- Closes a robot's elbow gear case and carries two wrist motors behind it.
- Datum: joint face and forearm axis; x left, y up, depth rearward, in mm.
- Gear case: outline round circles of radius 137 at (0, 4), 75 at (−140, 50) and 56 at (−166, 0); M6 threads on a 117 radius at 0, 50, 100, 219 and 320°, and at (−162, 109), (−203, 60), (−194, −36); 8 mm pins at (30, 114), (−120, 116).
- Bearings: 24 × 6 at (−108.75, 0), depth 0 to 6; 32 × 7 on the axis, depth 71 to 78.
- Wheels to enclose: 129.6 across, depth 39 to 49; 124.8 across, depth 57 to 67.
- Motors: 90 square, 3.4 kg, pilot 50 with a 55 × 2 O-ring round it, pinions up to 19.2 across, M6 on a 100 circle; centres on a 70.4 radius at 170° and 260°, turned 35°; faces at depth 85. Their meshes are set by moving them.
- Fluid grease inside must not leak; the joint is closed with anaerobic sealant.
- Hard stops: 3 g.
- Make 400 yearly.

The wheels need a deep round room, and the gear case is wider than that room on one side. So the part is a plate that follows the case, with a drum behind it. I sand-cast it in A356 with one core, and mill both faces.

The motors weigh 6.8 kg together. At 3 g, about 175 mm behind the joint, they bend it with 6.8 × 29.4 × 0.175 = 35 N m. A drum wall of about 9 to 12 mm carries that easily.

The drum's floor is 15 mm thick. The motors' M6 holes are 12.6 mm deep with their drill run-out, so they stay blind and no grease leaks along the threads. The pilot holes are 50.6 mm, which lets each motor slide into mesh before it is tightened.

Five long screws pass down bosses inside the drum, and three short ones hold the plate's wide side. Both bearing seats are bored in this piece, located by the pins. A plugged M16 hole serves for filling.

CAD program (FreeCAD, mm):

```python
"""Motor flange. z runs forward along the forearm axis, and the joint face lies at z = -75, so a depth d is at z = -75 - d."""

import math
import FreeCAD as App
import Part
from FreeCAD import Vector

DRAFT, STOCK = 1.5, 3  # sand castings
SNUG = 0.01
MOTOR_FLOAT = 0.6  # of a motor's pilot: the motor is pushed into mesh, and then screwed tight
LEAD_IN = 0.5
PITCH = {3: 0.5, 4: 0.7, 5: 0.8, 6: 1, 8: 1.25, 10: 1.5, 12: 1.75, 16: 2}
CLEARANCE = {3: 3.4, 4: 4.5, 5: 5.5, 6: 6.6, 8: 9, 10: 11, 12: 13.5}
COUNTERBORE = {4: 8, 5: 10, 6: 11, 8: 15, 10: 18, 12: 20}
BALL = {"6804": 32, "6901": 24}  # outside diameters
PLUG_THREAD = 16
WRIST_MOTOR = dict(pilot=50, circle=100)
LONG_PINION_TEETH = dict(module=0.8, teeth=16)
AXIS4_PINION_TEETH, TUBE_TEETH = dict(module=1.5, teeth=20), dict(module=1.5, teeth=125)
AXIS5_WHEEL_TEETH = dict(module=0.8, teeth=160)
AXIS4_PINION_AT = TUBE_TEETH["module"] * (TUBE_TEETH["teeth"] + AXIS4_PINION_TEETH["teeth"]) / 2
PACK_MOTOR_AT = AXIS5_WHEEL_TEETH["module"] * (AXIS5_WHEEL_TEETH["teeth"] + LONG_PINION_TEETH["teeth"]) / 2
PACK_ROLL = 35
PACK_SEAT = -160
GEAR_JOINT = -75
CASE_PLUG = (60, 42)
PACK_MOTORS = {5: PACK_ROLL + 135, 6: PACK_ROLL + 225}
GEAR_CASE = [(0, 4, 137), (-140, 50, 75), (-166, 0, 56)]
GEAR_CASE_SCREWS = [(-162, 109), (-203, 60), (-194, -36)]
PACK_SCREW_RADIUS, PACK_SCREW_ANGLES, PACK_SCREW_SEAT, BULGE_SCREW_SEAT = 117, (0, 50, 100, 219, 320), -122, -93
GEAR_CASE_DOWELS = [(30, 114), (-120, 116)]  # a round one, and a diamond pin
MOTOR_FLANGE_PLATE, PACK_RINGS, PACK_ROOM, PACK_FLOOR = -100, ((131, -138), (127.5, PACK_SEAT)), 120, -145  # the floor keeps the motors' screw holes blind
AXIS4_PINION_SHAFT = dict(start=-81)
AXIS6_WHEEL = dict(start=-153)


def polar(radius, angle):
    return radius * math.cos(math.radians(angle)), radius * math.sin(math.radians(angle))


def bolt_circle(diameter, count, start=None, at=(0, 0)):
    """Evenly spaced points, the first half a step from x unless start says otherwise."""
    first = 180 / count if start is None else start
    return [(at[0] + x, at[1] + y) for x, y in (polar(diameter / 2, first + 360 * k / count) for k in range(count))]


def outline(circles, z, grow=0):
    """The wire of tangents and arcs round a list of corners."""
    circles = [(x, y, r + grow) for x, y, r in circles]
    onward = circles[1:] + circles[:1]
    normals = []
    for (x0, y0, r0), (x1, y1, r1) in zip(circles, onward):
        normals.append(math.atan2(y1 - y0, x1 - x0) - math.acos((r0 - r1) / math.hypot(x1 - x0, y1 - y0)))
    edges = []
    for k, ((x0, y0, r0), (x1, y1, r1)) in enumerate(zip(circles, onward)):
        first = normals[k - 1]
        last = first + (normals[k] - first) % (2 * math.pi)
        way = Vector(math.cos(last), math.sin(last), 0)
        edges.append(Part.ArcOfCircle(Part.Circle(Vector(x0, y0, z), Vector(0, 0, 1), r0), first, last).toShape())
        edges.append(Part.LineSegment(Vector(x0, y0, z) + way * r0, Vector(x1, y1, z) + way * r1).toShape())
    return Part.Wire(edges)


def prism(circles, start, end, draft=0):
    """An outline's solid from start to end, narrowing by the draft."""
    inset = abs(end - start) * math.tan(math.radians(draft))
    return Part.makeLoft([outline(circles, start), outline(circles, end, -inset)], True, True)


def boss(radius, start, end, at=((0, 0),), draft=DRAFT):
    """Round bosses that narrow from start to end."""
    tip = radius - abs(end - start) * math.tan(math.radians(draft))
    way = Vector(0, 0, math.copysign(1, end - start))
    return [Part.makeCone(radius, tip, abs(end - start), Vector(x, y, start), way) for x, y in at]


def rod(diameter, start, end, at=((0, 0),)):
    return [Part.makeCylinder(diameter / 2, abs(end - start), Vector(x, y, min(start, end))) for x, y in at]


def bore(diameter, start, end, at=((0, 0),), lead_in=0):
    """Holes from their mouth at start to end."""
    holes = rod(diameter, start, end, at)
    if lead_in:
        holes += boss(diameter / 2 + lead_in, start, start + math.copysign(lead_in, end - start), at, 45)
    return holes


def tap_drill(size, pitch=None):
    return round(size - (pitch or PITCH[size]), 1)


def tap(size, start, end, at):
    """Blind tapped holes, the core drilled three pitches deeper."""
    return bore(size, start, end, at) + bore(tap_drill(size), end, end + math.copysign(3 * PITCH[size], end - start), at)


def counterbore(size, start, seat, end, at):
    return bore(COUNTERBORE[size], start, seat, at) + bore(CLEARANCE[size], seat, end, at)


def face_off(level, way):
    """The stock beyond a machined face."""
    return rod(2000, level, level + 20 * way)


def bearing_seat(number):
    return BALL[number] - SNUG


def motor_screws(motor, at=(0, 0), angle=0):
    return bolt_circle(motor["circle"], 4, angle + 45, at)


def case_screws():
    return [polar(PACK_SCREW_RADIUS, angle) for angle in PACK_SCREW_ANGLES]


def motor_flange_casting():
    """Closes the gear case, and carries the motors of axes 5 and 6 on a drum round their gears."""
    (ring, step), (plate, seat) = PACK_RINGS
    casting = prism(GEAR_CASE, GEAR_JOINT + STOCK, MOTOR_FLANGE_PLATE, DRAFT)
    drum = boss(ring, MOTOR_FLANGE_PLATE, step) + boss(plate, step, seat - STOCK)
    return casting.fuse(drum).removeSplitter()


def motor_flange_core():
    core = boss(PACK_ROOM, GEAR_JOINT + STOCK, PACK_FLOOR)[0]
    pillars = boss(12, PACK_FLOOR, GEAR_JOINT + STOCK, case_screws() + GEAR_CASE_DOWELS[:1])
    pillars += boss(24, PACK_FLOOR, GEAR_JOINT + STOCK, [(-AXIS4_PINION_AT, 0)])
    return core.cut(pillars)


pinion = [(-AXIS4_PINION_AT, 0)]
flange = motor_flange_casting().cut(motor_flange_core())
flange = flange.cut(face_off(GEAR_JOINT, 1) + face_off(PACK_SEAT, -1))

holes = bore(bearing_seat("6901"), GEAR_JOINT, AXIS4_PINION_SHAFT["start"], pinion, lead_in=LEAD_IN)
holes += bore(19, AXIS4_PINION_SHAFT["start"], AXIS4_PINION_SHAFT["start"] - 1, pinion)
holes += bore(bearing_seat("6804"), PACK_FLOOR, AXIS6_WHEEL["start"], lead_in=LEAD_IN)
holes += bore(27, AXIS6_WHEEL["start"], AXIS6_WHEEL["start"] - 1)
holes += bore(8, GEAR_JOINT, GEAR_JOINT - 14, GEAR_CASE_DOWELS)
holes += counterbore(6, PACK_SEAT, PACK_SCREW_SEAT, GEAR_JOINT, case_screws())
holes += counterbore(6, MOTOR_FLANGE_PLATE, BULGE_SCREW_SEAT, GEAR_JOINT, GEAR_CASE_SCREWS)
holes += bore(PLUG_THREAD, PACK_SEAT, PACK_FLOOR, [CASE_PLUG])
for angle in PACK_MOTORS.values():
    motor = polar(PACK_MOTOR_AT, angle)
    holes += bore(WRIST_MOTOR["pilot"] + MOTOR_FLOAT, PACK_SEAT, PACK_SEAT + 4, [motor], lead_in=LEAD_IN)
    holes += bore(22, PACK_SEAT, PACK_FLOOR, [motor])
    holes += tap(6, PACK_SEAT, PACK_SEAT + 9.6, motor_screws(WRIST_MOTOR, motor, PACK_ROLL))

result = flange.cut(holes).removeSplitter()
Part.show(result)
```
